A reducer must hang inside a robot's turret, but its screws can't reach the casting. The turret's opening has to pass a 255 mm gear that is already mounted on the reducer, while the reducer's own screws lie on a circle of only 233.

Bridge that gap. Take the top of the reducer's flange as z 0. The reducer's body, 199 in diameter, goes on up to z 30, with an O-ring in a groove round it at z 8. Fourteen M10 x 35 screws come from below through 18 mm of flange. The turret offers a recess of 308 up to a face at z 22, then a bore of 268, 10 deep, with an O-ring in its corner. It can take twelve M8 x 35 screws on a circle of 286.

The joint carries 2.4 kN m of twist and 3 kN m of tilt, with grease above it. Yearly need: 200.

A stepped ring does it: screwed to the reducer on the bench, before the gear, which its bore couldn't pass, then lifted into the turret with gear and all. It is round throughout, so it is turned, from a C45 blank, then drilled and tapped.

The bore of 199 centres it on the reducer, and squeezes the O-ring round the body. Outside, diameters just under 308 and 268 centre it in the turret, and the shoulder between them squeezes the turret's O-ring.

The M10 threads enter from below. With the spigot the metal there is 30 mm high, and the holes end about 4 mm short of the top, so grease can't creep down the threads. The outer M8 screws pass through 22 mm.

Twelve M8 at about 17 kN each, with a friction of 0.12 on a radius of 143 mm, hold 3.5 kN m against 2.4. Tilt adds at most 4 x 3,000 / (12 x 0.286) = 3.5 kN to one screw. Blackening is enough inside.

The model, in build123d:

```python
"""J1 ring, at its height in the robot: z 282 here is the brief's z 0, the top of the reducer's flange."""

import math
from typing import NamedTuple
from build123d import *

FIT = 0.04  # four times this is taken off both outside diameters
LEAD_IN = 0.5
DRILL_POINT = 140
PITCH = {3: 0.5, 4: 0.7, 5: 0.8, 6: 1, 8: 1.25, 10: 1.5, 12: 1.75, 16: 2, 20: 2.5}
CLEARANCE = {3: 3.4, 4: 4.5, 5: 5.5, 6: 6.6, 8: 9, 10: 11, 12: 13.5, 16: 17.5}
COUNTERBORE = {4: 8, 5: 10, 6: 11, 8: 15, 10: 18, 12: 20, 16: 28}
X, Y, Z = Vector(1, 0, 0), Vector(0, 1, 0), Vector(0, 0, 1)
CUT = Mode.SUBTRACT


def xyz(vector):
    return [round(value, 5) + 0 for value in vector]


def facing(origin, normal, x=None):
    """The plane through origin that looks along normal."""
    return Plane(origin, x_dir=x if x is not None else Y if abs(normal.X) > 0.5 else X, z_dir=normal)


def up(z, x=0, y=0):
    return facing((x, y, z), Z)


def down(z, x=0, y=0):
    return facing((x, y, z), -Z)


def polar(radius, angle):
    return radius * math.cos(math.radians(angle)), radius * math.sin(math.radians(angle))


def circle(d, count, first=0):
    return [polar(d / 2, first + 360 * k / count) for k in range(count)]


def outline(points):
    """A sketch through corners (x, y), or (x, y, radius) where they are rounded."""
    spots = [Vector(*p[:2]) for p in points]
    turns = []
    for k, p in enumerate(points):
        here, radius = spots[k], p[2] if len(p) > 2 else 0
        back, ahead = (spots[k - 1] - here).normalized(), (spots[(k + 1) % len(spots)] - here).normalized()
        if radius:
            half = math.radians(back.get_angle(ahead)) / 2
            leg, sag = radius / math.tan(half), radius / math.sin(half) - radius
            turns.append((here + back * leg, here + (back + ahead).normalized() * sag, here + ahead * leg))
        else:
            turns.append((here,))
    edges = []
    for turn, following in zip(turns, turns[1:] + turns[:1]):
        if len(turn) == 3:
            edges.append(Edge.make_three_point_arc(*turn))
        if (following[0] - turn[-1]).length > 1e-6:
            edges.append(Edge.make_line(turn[-1], following[0]))
    return Face(Wire(edges))


def chamfered(profile):
    """The (radius, z) corners of a turned profile of (diameter, z) or (diameter, z, chamfer)."""
    spots, result = [Vector(p[0] / 2, p[1]) for p in profile], []
    for k, p in enumerate(profile):
        neighbours = spots[k - 1], spots[(k + 1) % len(spots)]
        result += [spots[k] + (n - spots[k]).normalized() * p[2] for n in neighbours] if len(p) > 2 else [spots[k]]
    return [(p.X, p.Y) for p in result]


def spun(points, plane=Plane.XY, mode=Mode.ADD):
    """Revolves corners of (radius, z) or (radius, z, fillet) about a plane's normal."""
    revolve(plane * Rot(90, 0, 0) * outline(points), Axis(plane.origin, plane.z_dir), mode=mode)


def turned(profile, plane=Plane.XY, mode=Mode.ADD):
    spun(chamfered(profile), plane, mode)


def sleeve(bore, d, start, end, chamfer=LEAD_IN):
    return [(bore, start, chamfer), (d, start, chamfer), (d, end, chamfer), (bore, end, chamfer)]


class Holes(NamedTuple):
    """Holes that enter the metal from a plane. With a thread's length, d is the thread's size."""

    plane: Plane
    points: list
    d: float
    depth: float
    thread: float = 0
    sink: tuple = ()  # counterbore: diameter, depth
    ream: bool = False
    fine: float = 0  # pitch, if it isn't the coarse one
    tip: float = DRILL_POINT
    unreamed: float = 1  # what is left as drilled, under the reamer

    @property
    def pitch(self):
        return self.fine or PITCH[self.d]

    @property
    def drill(self):
        return round(self.d - self.pitch + 0.01, 1) if self.thread else round(self.d - 0.2, 1) if self.ream else self.d

    @property
    def point(self):
        return self.tip if self.drill <= 25 else 180

    def cut(self):
        point = self.drill / 2 / math.tan(math.radians(self.point / 2))
        steps = [self.sink] if self.sink else []
        if self.thread or self.ream:
            steps.append((self.d, self.thread or self.depth - self.unreamed))
        profile, level = [(0, 0)], 0
        for d, depth in steps + [(self.drill, self.depth)]:
            profile, level = profile + [(d, level), (d, -depth)], -depth
        with BuildPart() as tool:
            turned(profile + [(0, level - point)])
        with Locations(*[self.plane * Pos(*p) for p in self.points]):
            add(tool.part, mode=CUT)

    def threads(self):
        return [{"male": False, "d": self.d, "pitch": self.pitch, "from": xyz(self.plane.from_local_coords((*p, 0))), "to": xyz(self.plane.from_local_coords((*p, -self.thread)))} for p in self.points]


def tapped(plane, points, size, length, fine=0):
    """Tapped holes, drilled three pitches deeper than the thread."""
    return Holes(plane, points, size, length + 3 * (fine or PITCH[size]), length, fine=fine)


def machine(features):
    for feature in features:
        feature.cut()


class Bolts(NamedTuple):
    """A screwed joint. The plane is the joint face, and looks from the tapped piece to the heads."""

    plane: Plane
    points: list
    size: int
    length: float
    grip: float
    standard: str = "ISO4762"

    def taps(self, through=0):
        pitch = PITCH[self.size]
        if through:
            return Holes(self.plane, self.points, self.size, through + 3.5 * pitch + 1, through + 2 * pitch + 0.5)
        return tapped(self.plane, self.points, self.size, self.length - self.grip + 2 * pitch)

    def holes(self, thickness=0):
        """Clearance holes, counterbored if the piece is thicker than the grip."""
        sink = (COUNTERBORE[self.size], thickness - self.grip) if thickness else ()
        return Holes(self.plane.offset(thickness or self.grip), self.points, CLEARANCE[self.size], (thickness or self.grip) + 0.5, sink=sink)

    def within(self, plane):
        """The same joint, for a unit that stands on that plane."""
        return self._replace(plane=Plane(plane * self.plane.location))

    def places(self, *frames):
        return [frame * (self.plane * Pos(*p, self.grip)) for frame in frames for p in self.points]


class Reducer(NamedTuple):
    """A two-stage cycloidal reducer with its main bearings and lip seal: output face on z = 0, input side toward +z."""

    name: str
    ratio: float
    rated: float
    grams: int
    output: float
    body: float
    flange: tuple  # diameter, from, to
    length: float
    bore: float
    case_bolt: tuple  # circle, count, size, length
    output_bolt: tuple  # circle, count, size, length, grip

    @property
    def case_bolts(self):
        d, count, size, length = self.case_bolt
        return Bolts(down(self.flange[2]), circle(d, count, 180 / count), size, length, self.flange[2] - self.flange[1])

    @property
    def output_bolts(self):
        d, count, size, length, grip = self.output_bolt
        return Bolts(down(0), circle(d, count), size, length, grip)

    @property
    def o_ring_z(self):
        return self.flange[2] + 8


J1_REDUCER = Reducer("hollow cycloidal reducer RV-120C, 36.75 to 1, 1176 N m, tilting moment 3920 N m", 36.75, 1176, 19500, 175, 199, (250, 24, 42), 72, 71, (233, 14, 10, 35), (142, 9, 12, 45, 25))
J1_SEAT = up(240)
J1_RING_D, J1_RING_Z = 308, (J1_SEAT.origin.Z + J1_REDUCER.flange[2], 304)
J1_SPIGOT_D, J1_SPIGOT_TOP = 268, 312
J1_RING = [
    *sleeve(J1_REDUCER.body, J1_RING_D - 4 * FIT, *J1_RING_Z, 1)[:3],
    (J1_SPIGOT_D - 4 * FIT, J1_RING_Z[1]), (J1_SPIGOT_D - 4 * FIT, J1_SPIGOT_TOP, 1), (J1_REDUCER.body, J1_SPIGOT_TOP, 1),
]
J1_RING_BOLTS = Bolts(down(J1_RING_Z[1]), circle(286, 12), 8, 35, J1_RING_Z[1] - J1_RING_Z[0])
J1_RING_CUTS = [J1_REDUCER.case_bolts.within(J1_SEAT).taps(), J1_RING_BOLTS.holes()]
profile = J1_RING
cuts = J1_RING_CUTS

with BuildPart() as ring:
    turned(profile)
    machine(cuts)

result = ring.part
```
